Job: insulate the end of one stator tooth and guide the wire wound round it. There are 24 in a motor, 24,000 a year.

Datum: the end face of the steel stack, with radii from the motor axis. The tooth is 4.6 mm wide between radii 16.7 and 23.3, with a tip inside and a yoke outside that spans 30°. A 1.5 mm hole at radius 25.1 is free for locating. Slot liners, 0.18 thick, must lap 2 mm over the cap's sides.

The coil is 112 turns of 0.38 mm wire, wound under tension, and must not slip inward or outward. It lies between radii 16.95 and 23, and builds up 1.9 mm deep at the inner end and 3.5 at the outer. Three insulated wires, 0.6 mm thick, later run round the ring behind the coils, up to 5 mm above the stack.

The rotor turns at radius 15.1, the housing begins at 26.5, and at the motor's front the resin ends 7.5 above the stack. End turns reach about 136 °C at rated load.

24,000 a year pays for a mould, and glass-filled PBT is stiff enough to stand up to the winding tension. The weak spot is heat: 136 °C is close to what PBT bears for years, so its ageing has to be tested.

The first 2 mm carry the tooth's flanks on, so the liners lap straight over. Above them a saddle with 1.2 mm corners rises to 3.4 mm and turns the wire without a sharp edge. An inner wall 6 mm high stands at radius 16.95. The coil rises to 3.4 + 1.9 = 5.3 there, so its last layer would slip over a wall 5 high.

The outer wall stands at 25.35 to 26.4. That leaves a lane behind the coil, which ends at about 23, for the three link wires: about 1.3 mm at the tooth's middle, where the back wall stands, and about 1.6 at the coil's corners. The wall is 5 mm high, with a narrower tab up to 7.

The outer wall alone doesn't hold the coil: above the saddle the end turns could slip 2.35 mm outward, into the lane. So a back wall stands right behind the coil, from radius 23 to 24. The coil rises to 3.4 + 3.5 = 6.9 there. The wall is 4 mm wide up to 6.4, and a tab 1.6 wide goes on up to 7 and holds the last layer. A coil's end that leaves outward passes beside the tab, about 6.5 above the stack. The link wires, 0.6 thick and one above the other, keep about 1.3 mm behind the wall.

A 1.4 mm peg locates the cap until the coil ties it down. All of it draws along the axis, with 0.75° on the outer and back walls, so the mould parts on the stack face and needs no slides.

The part in CadQuery (millimetres):

```python
"""End cap."""

import math
import cadquery as cq

STATOR_D = 54
STATOR_BORE = 31
TOOTH_W, YOKE_IN, TIP_BACK, TIP_SLOPE, TIP_ANGLE, SLOT_R = 4.6, 23.3, 16.7, 37, 13, 0.5
PEG_AT = 25.1
PEG_D = 1.4
PEG_L = 2
LINER_LAP = 2
SADDLE_H, SADDLE_R = 3.4, 1.2
CAP_DRAFT, CAP_INNER_R, CAP_INNER_H = 0.75, 15.6, 6
CAP_BACK_T, CAP_BACK_W, CAP_BACK_H, CAP_BACK_TAB_W, CAP_BACK_TAB_H = 1, 4, 6.4, 1.6, 7
CAP_WALL_IN, CAP_WALL_OUT, CAP_WALL_H, CAP_WALL_ANGLE, CAP_TAB_H, CAP_TAB_ANGLE = 25.35, 26.4, 5, 12, 7, 8.5
COIL_IN, COIL_OUT = 16.95, 23


def polar(r, angle):
    return r * math.cos(math.radians(angle)), r * math.sin(math.radians(angle))


def tooth(bore, outside, half, height):
    """A T between two radii, its yoke reaching half degrees to each side."""
    flank, yoke_end = TOOTH_W / 2, YOKE_IN * math.tan(math.radians(half))
    tip_y = polar(STATOR_BORE / 2, TIP_ANGLE)[1]
    tip_x, tip_edge = math.sqrt(bore ** 2 - tip_y ** 2), TIP_BACK - (tip_y - flank) * math.tan(math.radians(TIP_SLOPE))
    side = [(YOKE_IN, yoke_end), (YOKE_IN, flank), (TIP_BACK, flank), (tip_edge, tip_y), (tip_x, tip_y)]
    return (
        cq.Workplane("XY")
        .moveTo(*polar(outside, -half))
        .threePointArc((outside, 0), polar(outside, half))
        .polyline(side, includeCurrent=True)
        .threePointArc((bore, 0), (tip_x, -tip_y))
        .polyline([(x, -y) for x, y in side[-2::-1]], includeCurrent=True)
        .close()
        .extrude(height)
        .edges("|Z")
        .filter(lambda e: abs(abs(e.Center().y) - flank) < 0.01)
        .fillet(SLOT_R)
    )


def wall(inner, outer, angle, bottom, top):
    """A piece of a ring, angle degrees to each side, with draft all round."""
    lean = (top - bottom) * math.tan(math.radians(CAP_DRAFT))
    ring = (
        cq.Workplane("XZ")
        .polyline([(-inner, bottom), (-outer, bottom), (-outer + lean, top), (-inner - lean, top)])
        .close()
        .revolve(360, (0, 0, 0), (0, 1, 0))
    )
    wedge = (
        cq.Workplane("XY", origin=(0, 0, bottom))
        .polyline([(0, 0), polar(2 * outer, -angle), polar(2 * outer, angle)])
        .close()
        .extrude(top - bottom, taper=CAP_DRAFT)
    )
    return ring.intersect(wedge)


def make_end_cap():
    lean = (CAP_WALL_H - LINER_LAP) * math.tan(math.radians(CAP_DRAFT))

    # it carries the tooth's outline on, so that the liners lap over it
    cap = tooth(CAP_INNER_R, CAP_WALL_OUT, CAP_WALL_ANGLE, LINER_LAP)
    cap = cap.union(wall(CAP_WALL_IN, CAP_WALL_OUT, CAP_WALL_ANGLE, LINER_LAP, CAP_WALL_H))
    cap = cap.union(wall(CAP_WALL_IN + lean, CAP_WALL_OUT - lean, CAP_TAB_ANGLE, CAP_WALL_H, CAP_TAB_H))

    # inner wall, over the tooth's tip
    inner_wall = tooth(CAP_INNER_R, CAP_WALL_OUT, CAP_WALL_ANGLE, CAP_INNER_H).intersect(
        cq.Workplane("XY").box(2 * COIL_IN, STATOR_D, 3 * CAP_INNER_H)
    )
    cap = cap.union(inner_wall)

    # the wire turns round it
    saddle = (
        cq.Workplane("XY", origin=(COIL_IN, 0, 0))
        .box(YOKE_IN - COIL_IN, TOOTH_W, SADDLE_H, centered=(False, True, False))
        .edges("|X and >Z")
        .fillet(SADDLE_R)
    )
    cap = cap.union(saddle)

    # back wall, right behind the coil; the wire's end can leave beside its tab
    for width, height in ((CAP_BACK_W, CAP_BACK_H), (CAP_BACK_TAB_W, CAP_BACK_TAB_H)):
        cap = cap.union(
            cq.Workplane("XY", origin=(COIL_OUT + CAP_BACK_T / 2, 0, LINER_LAP))
            .rect(CAP_BACK_T, width)
            .extrude(height - LINER_LAP, taper=CAP_DRAFT)
        )

    peg = cq.Workplane("XY", origin=(PEG_AT, 0, 0)).circle(PEG_D / 2).extrude(-PEG_L)
    return cap.union(peg)


result = make_end_cap()
```
